This lever of a plier-type tap for cans up to 73 mm wide carries the brass outlet and catches the other lever's hook. Datum: rivet axis, handle toward −Y, z = 0 where the crossing lever bears from below.

- Rivet: shank 6.08 mm, head seat at z = 10.
- Brass stem: 9.5 mm, with a groove 8 mm across and 2 mm wide, 2 mm from its end, and beyond it a knurl against the hose nut's torque. Its axis passes through (68, 41.5) at z = 0, sloping −2.5°; its end lies 25.5 mm inward of that point and carries an 11 mm rubber gasket that needs side support and room to bulge. A collar 11 mm across stands 16.5 to 13.5 mm inward of the same point.
- Hook: radius 85.5 to 99, lowest point z = −0.5. Catch it 2 mm deep at −7.5° and +1.2° from −Y.
- Opening stop: the other lever's rib, z = −2 to −9.5, arrives at (−38.9, −15).

The fingers pull up to 200 N at 95 mm; the stem is pushed outward with 430 N. Up to 55 °C. 100,000 a year, from straight-opening moulds with one side core.

The stem must never work loose, so I mould the lever round it in PA6-GF30. Plastic fills the groove and takes the thrust at 430 / 20.6 = 21 MPa. The one side core forms the gasket's cup, 11.4 mm wide at the bottom and flaring at 13° for the bulge.

The lever is 10 mm thick at the rivet, then widens to a 20 mm jaw and cranks back to a 12 mm thick finger loop, so that jaw and handle share the middle plane. Such sections would sink if solid. I core them from behind to 2 mm outer walls, 1.5 mm webs and a 3 mm skin, but leave about 4 mm inside the neck, where the pull stretches it.

The latch arm is an arc about the rivet, 4 mm thick, with two teeth 3 mm high. Their catch faces are upright, so the mould opens straight, and point at the rivet, so the hook bears flat. A lug under the loop's shoulder meets the rib.

The part in build123d (millimetres):

```python
"""Needle lever."""

import math
from build123d import *

JAW_Z, HANDLE_Z = 10, 6  # half widths, on the full side to bear a grip of 200 N
CRANK = (-32, -68)  # between these the handles come back into the jaws' plane
PARTING = 2  # so far behind each bearing face; the back ribs stand on it
DRAFT, EDGE_R, RIB_EDGE_R, RAMP_R = 1, 1.5, 1, 4
N_RIB_T = 5.5
PIVOT_HOLE, PIVOT_BOSS = 6.2, 14
N_WALL = 2
SKIN = 3
WEB = 1.5
CELL_R = 0.8
NECK_WALL, NECK_END = 4.5, 22  # on the inside of each jaw's neck, which the squeeze stretches
OPEN = 47
WIDEST = 3
N_CENTRE, N_IN, N_OUT, N_RIB, N_BOSS = Vector(4, 41.5), 34, 45.5, 48.5, 49
N_TIP = ((8.5, 80), (9, 90))
N_FLARE, N_NECK, N_RIB_END, BOSS_ANGLES = (15, 35), -51.5, 65, (17, 23)  # angles round the jaw; it flares inside and outside
SHOULDER, SHOULDER_ANGLE, ELBOW_X = (-18, 1.5), 35, -58.5
LOOP_X, LOOP_END, LOOP_R, LOOP_BAR, LOOP_WALL = (-60.5, -18.5), -119, 18.5, 6.5, 1.8
FINGER_X, FINGER_TOP = (-53.5, -28), (-25.5, -13)
FINGER_RESTS = ((-26, -49), (-28, -60), (-27, -72), (-29, -82), (-28, -94))
N_RAMP, N_RAMP_ANGLE, N_RAMP_FOOT = (18, 27), 58, 12  # from the bearing face down to the jaw's full width
N_WEBS, N_SPOKES = (-2, -14, -30, -46, -62, -78, -94), (-46, -28, 28, 47, 66)
N_SOLID = (((44, 42.5), 20, 13), ((39.5, 42.5), 7, 17), ((21, -1), 24, 26), ((-27, -38), 20, 48),  # (middle, width, height): stem, cup, neck, loop's root,
           ((-41, -18), 8, 14), ((-30, -9), 9, 10), ((-15, -8), 2, 12), ((-2, -8), 2, 12))  # lug, and cross webs against twisting
N_PINS = {5: [(9.5, 1.5), (17, 2), (23.5, 5), (29.5, 10), (-24.5, -17)], 4: [(13.5, -4.5), (-21.5, -24), (-20.5, -31), (-23, -57)],
          2.5: [(-41.5, -19), (-38, -18), (-32, -15), (-27.5, -11), (-21.5, -37.5), (-22, -44), (-22.5, -50.5)]}  # only holes of these diameters core those places
LUG, LUG_INSET = (7, 11, 5), 0.5  # the opening stop, under the loop's shoulder
MARKS, MARK_D, MARK_DEPTH = ((-19, -10), (-23, -82.5), (-52, -112)), 5.5, 0.3  # round marks in the face
SPRUE_D = 4  # the sprue is cut off flush in the first mark; the ejectors push on the cored back
LATCH_R, ARM_END, ARM_TOP, ARM_T, ARM_INSET = (85.5, 99), 9, -1.5, 4, 0.5
TEETH = (-7.5, 1.2)
TOOTH_LAND, TOOTH_FOOT, TOOTH_TOP = 4, 6.5, 1.5
P_CENTRE = Vector(2.5, 45.5)
P_RIB = 46.5
P_NECK = 213
P_RAMP_FOOT = 8
TEE_AT, TEE_TILT = Vector(68, 41.5), -2.5  # tilted, so that the needle points at the can's axis
COLLAR_D, COLLAR_X = 11, (-16.5, -13.5)
STEM_D, GROOVE_D, GROOVE_W, GROOVE_X = 9.5, 8, 2, -23.5  # the groove takes the thrust, and a knurl beyond it the hose nut's torque
CUP_D, CUP_L, CUP_FLARE = 11.4, 4.5, 13  # the gasket's cup in the jaw widens to let it bulge
STEM_END = N_CENTRE.X + N_IN + CUP_L - TEE_AT.X


def polar(centre, radius, angle):
    return Vector(centre) + Vector(radius, 0).rotate(Axis.Z, angle)


def toward_x(start, angle, x):
    """Where the line from start, at that angle, reaches x."""
    start = Vector(start)
    return Vector(x, start.Y + (x - start.X) * math.tan(math.radians(angle)))


def round_corners(sketch, *corners):
    for place, radius in corners:
        fillet(sketch.vertices().sort_by_distance(Vector(place))[0], radius)


def turned(points, axis=Axis.X, angle=360):
    """A profile in XY, or (r, z) for the Z axis, turned evenly to both sides."""
    with BuildPart() as solid:
        with BuildSketch(Plane.XZ.rotated((0, 0, -angle / 2)) if axis == Axis.Z else Plane.XY):
            with BuildLine():
                Polyline(points, close=True)
            make_face()
        revolve(axis=axis, revolution_arc=angle)
    return solid.part


def drafted(plan, z, length, way):
    """The plan, drawn from height z up (way 1) or down (-1), with draft."""
    with BuildPart() as prism:
        extrude(Pos(Z=z) * plan, length, dir=(0, 0, way))
        draft(faces().filter_by(Plane.XY, reverse=True), Plane.XY.offset(z), way * DRAFT)
    return prism.part


def side_view(points, radii, plane=Plane.YZ):
    """All that lies under this line, seen from the side."""
    with BuildPart() as under:
        with BuildSketch(plane):
            with BuildLine():
                line = FilletPolyline((130, points[0][1]), *points, (-140, points[-1][1]), radius=radii)
                Polyline(line @ 1, (-140, -30), (130, -30), line @ 0)
            make_face()
        extrude(amount=140, both=True)
    return under.part


def crank(z0, z1, *ramp):
    """A lever's face from the jaw down to the handle."""
    return side_view([*ramp, (CRANK[0], z0), (CRANK[1], z1)], [RAMP_R, P_RAMP_FOOT][:len(ramp)] + [100, 100])


def rim(part):
    """The edges where upright walls meet the faces above and below."""
    walls = part.faces().filter_by(lambda f: abs(f.normal_at().Z) < 0.05)
    upright = set(walls.edges())
    return part.faces().filter_by(lambda f: f not in walls).edges().filter_by(lambda e: e in upright)


def lever_body(plan, face, back, side, rib, rib_t):
    """The plan drafted both ways from the parting, trimmed to its face and back and rounded, with its back rib."""
    with BuildPart() as body:
        for way in (1, -1):
            add(drafted(plan, side * PARTING, 2 * JAW_Z, way))
        add(face, mode=Mode.INTERSECT)
        add(back, mode=Mode.SUBTRACT)
        fillet(rim(body.part), EDGE_R)
        with BuildPart():
            add(drafted(rib, side * PARTING, rib_t, side))
            fillet(edges().group_by(Axis.Z)[-1 if side > 0 else 0], RIB_EDGE_R)
        Cylinder(PIVOT_HOLE / 2, 3 * JAW_Z, mode=Mode.SUBTRACT)
    return body.part


def cells(plan, face, wall, centre, inside, spokes, webs, solid, pins, hole=None):
    """The pockets and holes that core a lever from behind, between its walls and webs, up to one skin under its face."""
    with BuildSketch() as neck:
        with Locations(centre):
            Circle(inside + NECK_WALL + CELL_R)
        split(bisect_by=Plane.XZ.offset(-NECK_END))
    with BuildPart() as pockets:
        with BuildSketch() as room:
            offset(plan, -wall - CELL_R)
            if hole:
                offset(hole, LOOP_WALL + CELL_R, mode=Mode.SUBTRACT)
            add(neck.sketch, mode=Mode.SUBTRACT)
            for middle, width, height in solid:
                with Locations(middle):
                    Rectangle(width + 2 * CELL_R, height + 2 * CELL_R, mode=Mode.SUBTRACT)
            Circle(PIVOT_BOSS / 2 + CELL_R, mode=Mode.SUBTRACT)
            with Locations([(0, y) for y in webs]):
                Rectangle(140, WEB + 2 * CELL_R, mode=Mode.SUBTRACT)
            with Locations([Pos(polar(centre, 40, a)) * Rot(Z=a) for a in spokes]):
                Rectangle(20, WEB + 2 * CELL_R, mode=Mode.SUBTRACT)
        for cell in room.faces().filter_by(lambda f: f.area > 4):
            add(drafted(Face(cell.outer_wire().offset_2d(CELL_R)), -JAW_Z, 2 * JAW_Z, 1))
        for across, places in pins.items():
            with Locations(places):
                Cone(across / 2, across / 2 - 2 * JAW_Z * math.tan(math.radians(DRAFT)), 2 * JAW_Z)
        add(Pos(Z=-SKIN) * face, mode=Mode.INTERSECT)
        fillet(rim(pockets.part).filter_by(lambda e: e.center().Z > -JAW_Z + 1), CELL_R / 2)
    return pockets.part


def needle_plan():
    neck = polar(N_CENTRE, N_OUT, N_NECK)
    throat, elbow = toward_x(neck, N_NECK + 90, LOOP_X[1]), toward_x(SHOULDER, SHOULDER_ANGLE, ELBOW_X)
    with BuildSketch() as plan:
        with BuildLine():
            inside = CenterArc(N_CENTRE, N_IN, -90, 90 + N_FLARE[0])
            TangentArc(inside @ 1, N_TIP[0], tangent=inside % 1)
            Line(*N_TIP)
            upper = CenterArc(N_CENTRE, N_OUT, BOSS_ANGLES[1], N_FLARE[1] - BOSS_ANGLES[1])
            TangentArc(upper @ 1, N_TIP[1], tangent=upper % 1)
            boss = CenterArc(N_CENTRE, N_BOSS, -BOSS_ANGLES[0], 2 * BOSS_ANGLES[0])
            lower = CenterArc(N_CENTRE, N_OUT, N_NECK, -BOSS_ANGLES[1] - N_NECK)
            steps = Line(upper @ 0, boss @ 1), Line(boss @ 0, lower @ 1)
            FilletPolyline(neck, throat, (LOOP_X[1], LOOP_END), (LOOP_X[0], LOOP_END), elbow, SHOULDER, (0, (inside @ 0).Y), inside @ 0,
                           radius=[30, LOOP_R + 4.5, LOOP_R, 12, 15, 15])
        make_face()
        round_corners(plan, *((p, 2) for p in N_TIP), *((step @ t, 4) for step in steps for t in (0, 1)))
    return plan.face()


def finger_hole():
    radius = (FINGER_X[1] - FINGER_X[0]) / 2
    elbow = toward_x(FINGER_TOP, SHOULDER_ANGLE, ELBOW_X + LOOP_BAR)
    with BuildSketch() as hole:
        with BuildLine():
            end = CenterArc((FINGER_X[0] + radius, LOOP_END + LOOP_BAR + radius), radius, 180, 180)
            FilletPolyline(end @ 0, end @ 0 + (0, 5), elbow, FINGER_TOP, *FINGER_RESTS, end @ 1, radius=[100, 22, 6.5] + [35] * len(FINGER_RESTS))
        make_face()
    return hole.face()


def back_rib(centre, jaw, rib, tip, neck, x):
    """Round the back of a jaw from the angle tip to the angle neck, then straight on to the handle at x."""
    with BuildSketch() as plan:
        with BuildLine():
            outer = CenterArc(centre, rib, neck, tip - neck)
            inner = CenterArc(centre, jaw - 2, neck, tip - neck + math.copysign(6, tip - neck))
            Line(outer @ 1, inner @ 1)
            Polyline(outer @ 0, *(toward_x(arc @ 0, neck + 90, x) for arc in (outer, inner)), inner @ 0)
        make_face()
        round_corners(plan, (outer @ 1, 4))
    return plan.face()


def catch_x(angle):
    return sum(LATCH_R) / 2 * math.sin(math.radians(angle))


def catch(ramp, angle, keep):
    """A tooth or the hook: its ramp, seen from the end of the handles, and an upright face that points at the rivet."""
    past = catch_x(angle) + (-2 if keep == Keep.TOP else 2)
    with BuildPart() as barb:
        with BuildSketch(Plane.XZ.offset(LATCH_R[0] - 5)):
            Polygon(*ramp, (past, ramp[-1][1]), (past, ramp[0][1]), align=None)
        extrude(amount=LATCH_R[1] - LATCH_R[0] + 10)
        split(bisect_by=Plane.YZ.rotated((0, 0, angle)), keep=keep)
    return barb.part


def arm_plan(inset):
    root = LOOP_X[1] - 2
    with BuildSketch() as plan:
        Circle(LATCH_R[1] - inset)
        Circle(LATCH_R[0] + inset, mode=Mode.SUBTRACT)
        with Locations((root, 0)):
            Rectangle(ARM_END - root, 2 * LATCH_R[1], align=(Align.MIN, Align.MAX), mode=Mode.INTERSECT)
        fillet(vertices().group_by(Axis.X)[-1], 2)
    return plan.face()


def latch_arm():
    """An arc about the rivet, with two slightly wider teeth whose upright faces look toward the loop."""
    teeth = [catch([(catch_x(a) + TOOTH_FOOT, ARM_TOP), (catch_x(a) + TOOTH_LAND, TOOTH_TOP)], a, Keep.TOP) for a in TEETH]
    band = drafted(arm_plan(0), ARM_TOP, TOOTH_TOP - ARM_TOP, 1)
    with BuildPart() as arm:
        add(drafted(arm_plan(ARM_INSET), ARM_TOP, ARM_T, -1))
        fillet(edges().group_by(Axis.Z)[0].sort_by(Axis.X)[1:], 1)
        add([tooth & band for tooth in teeth])
    return arm.part


def stop_lug(plan):
    """Its upright face lies along the pressing lever's back rib when the tool is wide open."""
    with BuildSketch() as foot:
        offset(plan, -LUG_INSET)
        with Locations(Rot(Z=OPEN + WIDEST) * Pos(polar(P_CENTRE, P_RIB, P_NECK)) * Rot(Z=P_NECK)):
            Rectangle(*LUG[:2], align=(Align.MIN, Align.CENTER), mode=Mode.INTERSECT)
    return drafted(foot.face(), PARTING, PARTING + LUG[2], -1)


def gasket_cup():
    depth = CUP_L + 3
    return TEE_PLACE * turned([(STEM_END, 0), (STEM_END, CUP_D / 2), (STEM_END - depth, CUP_D / 2 + depth * math.tan(math.radians(CUP_FLARE))), (STEM_END - depth, 0)])


def stem_profile():
    """(x, r) of the tee from its end in the jaw to the collar."""
    stem, root = STEM_D / 2, GROOVE_D / 2
    return [(STEM_END, stem), (GROOVE_X, stem), (GROOVE_X, root), (GROOVE_X + GROOVE_W, root), (GROOVE_X + GROOVE_W, stem),
            (COLLAR_X[0], stem), (COLLAR_X[0], COLLAR_D / 2), (COLLAR_X[1], COLLAR_D / 2)]


TEE_PLACE = Pos(TEE_AT) * Rot(Z=TEE_TILT)

plan, hole, face = needle_plan(), finger_hole(), crank(JAW_Z, HANDLE_Z)
ramp = side_view([(N_RAMP[1], -JAW_Z), (N_RAMP[0], 0)], [RAMP_R, N_RAMP_FOOT], Plane.XZ.rotated((0, 0, N_RAMP_ANGLE)))
rib = back_rib(N_CENTRE, N_OUT, N_RIB, N_RIB_END, N_NECK, LOOP_X[1] - 1)
body = lever_body((plan - hole).face(), face, ramp & crank(0, -HANDLE_Z), 1, rib, N_RIB_T)
arm, lug = latch_arm(), stop_lug((plan - hole).face())
pockets = cells(plan, face, N_WALL, N_CENTRE, N_IN, N_SPOKES, N_WEBS, N_SOLID, N_PINS, hole)
stem = TEE_PLACE * turned([(STEM_END, 0), *stem_profile(), (COLLAR_X[1], 0)])
with BuildPart() as lever:
    add([body, arm, lug])
    add([pockets, stem, gasket_cup()], mode=Mode.SUBTRACT)
    with Locations([(x, y, JAW_Z if y > CRANK[0] else HANDLE_Z) for x, y in MARKS]):
        Cylinder(MARK_D / 2, 2 * MARK_DEPTH, mode=Mode.SUBTRACT)
    with Locations((*MARKS[0], JAW_Z - MARK_DEPTH)):
        Cylinder(SPRUE_D / 2, 2 * MARK_DEPTH)

result = lever.part
```
